A compact air cylinder, 65.5 mm square, clamps an antechamber door through a 20 mm push rod that passes through a 36 mm wide aluminium beam. This part carries the cylinder above the beam. The cylinder's rod is screwed to the push rod, and that joint must be within reach while the door is clamped: it then lies 4 mm above the beam, and moves up 20 mm to open, where it is still 8 mm short of the cylinder's front. Measured from the rod's axis, the cylinder is held by four M6 screws at 23.25 mm both ways, and two M6 x 70 screws come up through the 40 mm beam at 38 mm to either side. At 6 bar the cylinder pushes with 1180 N, which tries to lift the part off the beam. Two are fitted to each machine, so 24 a year.

The joint's travel sets the height: 4 + 20 + 8 = 32 mm. I make the part a bridge, milled from a 6061 block of 92 x 66 mm. A 60 mm opening runs right through below its top, so with the door clamped the joint can be reached from either side. A 22 mm hole lets the rods pass.

The top is 10 mm thick and tapped for the cylinder's four screws. Taken as a plate resting on the two outer screws, it bends with 590 N x 14.75 mm. At the central hole, where 44 mm of width is left, that gives 8700 / 733 = 12 MPa.

Each leg is 16 mm thick with its screw in the middle. The hole is drilled clear for the first 18 mm and tapped above that. The 70 mm screw then has 12 mm in thread, twice its diameter, and draws the leg down on to the beam. It carries 590 N, or 29 MPa.

The part in CadQuery (millimetres):

```python
"""Cylinder stool."""

import cadquery as cq

SIDES = (-1, 1)


def corners(u, v):
    return [(-u, -v), (u, -v), (-u, v), (u, v)]


CLEAR = {3: 3.4, 4: 4.5, 5: 5.5, 6: 6.6, 8: 9, 10: 11, 12: 13}
CYLINDER_STOOL_H = 32
STOOL_SCREW = 38
CYLINDER_STOOL_L, CYLINDER_STOOL_W, CYLINDER_STOOL_T, CYLINDER_STOOL_SPAN = 92, 66, 10, 60
CYLINDER_SCREWS = corners(23.25, 23.25)

stool_screws = [(s * STOOL_SCREW, 0) for s in SIDES]

stool = (
    cq.Workplane("XY")
    .rect(CYLINDER_STOOL_L, CYLINDER_STOOL_W)
    .extrude(CYLINDER_STOOL_H)
    .edges("|Z")
    .fillet(3)
)
stool = stool.cut(
    cq.Workplane("XY")
    .rect(CYLINDER_STOOL_SPAN, CYLINDER_STOOL_W)
    .extrude(CYLINDER_STOOL_H - CYLINDER_STOOL_T)
)
stool = (
    stool.faces(">Z")
    .workplane(origin=(0, 0, CYLINDER_STOOL_H))
    .hole(22)
    .pushPoints(CYLINDER_SCREWS)
    .hole(6, CYLINDER_STOOL_T)
    .pushPoints(stool_screws)
    .hole(6)
)
stool = stool.cut(cq.Workplane("XY").pushPoints(stool_screws).circle(CLEAR[6] / 2).extrude(18))

result = stool
```
